- Brings the drive of a paddle roller out of a sealed case into pool water.
- Datum: the case's inboard face; z runs outboard along the shaft.
- Bearings: 6 mm bore at z 1 to 6, and 4 mm bore at z 24 to 29.
- Rubber lip seal for a 6 mm shaft: z -7.7 to -0.7.
- Worm wheel: its hub spans z 6.25 to 21.3, between the bearings.
- Pinion: its teeth span z -25 to -17.5, and its hub reaches back to the seal. It goes on from the water side after the case is closed, and must come off for repair.
- Both wheels are moulded to suit the shaft.
- Load: 0.2 N m and 18 N at the pinion's teeth when jammed; 80 rpm.
- The shaft must not slide inboard.
- Salt or chlorinated water at one end, grease at the other; 20,000 a year.

One end stands in salt water under a seal, where rust would soon cut the lip. The shaft is therefore 316 stainless, turned from bar.

In a jam, 18 N acts 25 mm outside the first bearing: 450 N mm, or 21 MPa in a 6 mm shaft. The bearings' sizes are strong enough as they stand. The shaft is 49.5 mm long and steps down to 4 mm at z 24, and that shoulder rests on the small bearing.

Under the seal it is plunge-ground. Turning alone leaves a fine spiral that can pump water past the lip. A long bevel on the pinion's end opens the lip as the shaft goes through the seal. The bevel alone isn't enough: if the pinion's flat ended at z -13.5 in a square step, 0.5 mm high, that step would meet the lip head-on and could cut it. The flat therefore runs out in a slope that reaches the full diameter at z -12, 4.3 mm short of the seal. After milling, the flat's edges are brushed round to about 0.2 mm, which is too small to draw, so that they don't score the lip either.

One flat, 0.5 mm deep, drives each wheel. It is quick to mill and needs no key. An M3 thread in the wet end holds the pinion and lets it come off. A groove at z 21.5 takes a clip; it bears on the worm wheel's hub, and so keeps the shaft from sliding inboard.

CAD program (CadQuery, mm):

```python
"""Output shaft. Plunge-ground where the seal runs. Its pinion end is bevelled to pass the seal, and tapped M3."""

import math
import cadquery as cq

OUTPUT_D, OUTPUT_FLAT, OUTPUT_END_D, OUTPUT_Z = 6, 2.5, 4, (-20.5, -13.5, 12, 24, 29)  # end, flat, flat, shoulder, end
OUTPUT_THREAD, OUTPUT_DRILL = 7, 9  # depths of its M3 hole
OUTPUT_RUN = 3  # run for each mm of rise, on the slope that ends the pinion's flat
CLIP_Z = 21.5
CLIP_GROOVE_D = 4
CLIP_GROOVE_W = 0.8


def tan(degrees):
    return math.tan(math.radians(degrees))


def Turned(outline):
    """An outline of (radius, level) revolved about the Z axis."""
    return cq.Workplane("XZ").polyline(outline).close().revolve(360, (0, 0), (0, 1))


start, pinion_flat, wheel_flat, shoulder, end = OUTPUT_Z
r, small = OUTPUT_D / 2, OUTPUT_END_D / 2

shaft = Turned([(0, start), (r - 0.6, start), (r, start + 1.5), (r, shoulder - 0.3), (r - 0.3, shoulder), (small, shoulder), (small, end - 0.3), (small - 0.3, end), (0, end)])

# the pinion's flat slopes out, so that no step meets the seal's lip; its edges are brushed round after milling
shaft = shaft.cut(
    cq.Workplane("YZ")
    .polyline([(OUTPUT_FLAT, start), (r + 1, start), (r + 1, pinion_flat + (r + 1 - OUTPUT_FLAT) * OUTPUT_RUN), (OUTPUT_FLAT, pinion_flat)])
    .close()
    .extrude(r, both=True)
)
shaft = shaft.cut(
    cq.Workplane("XY", origin=(0, OUTPUT_FLAT, wheel_flat))
    .box(2 * r, r + 1 - OUTPUT_FLAT, shoulder - wheel_flat, centered=(True, False, False))
)
shaft = shaft.cut(
    cq.Workplane("XY", origin=(0, 0, CLIP_Z))
    .circle(r + 1)
    .circle(CLIP_GROOVE_D / 2)
    .extrude(CLIP_GROOVE_W)
)
shaft = shaft.cut(cq.Workplane("XY", origin=(0, 0, start)).circle(3 / 2).extrude(OUTPUT_THREAD))
shaft = shaft.cut(Turned([(0, start), (1.25, start), (1.25, start + OUTPUT_DRILL), (0, start + OUTPUT_DRILL + 1.25 * tan(20))]))

result = shaft
```
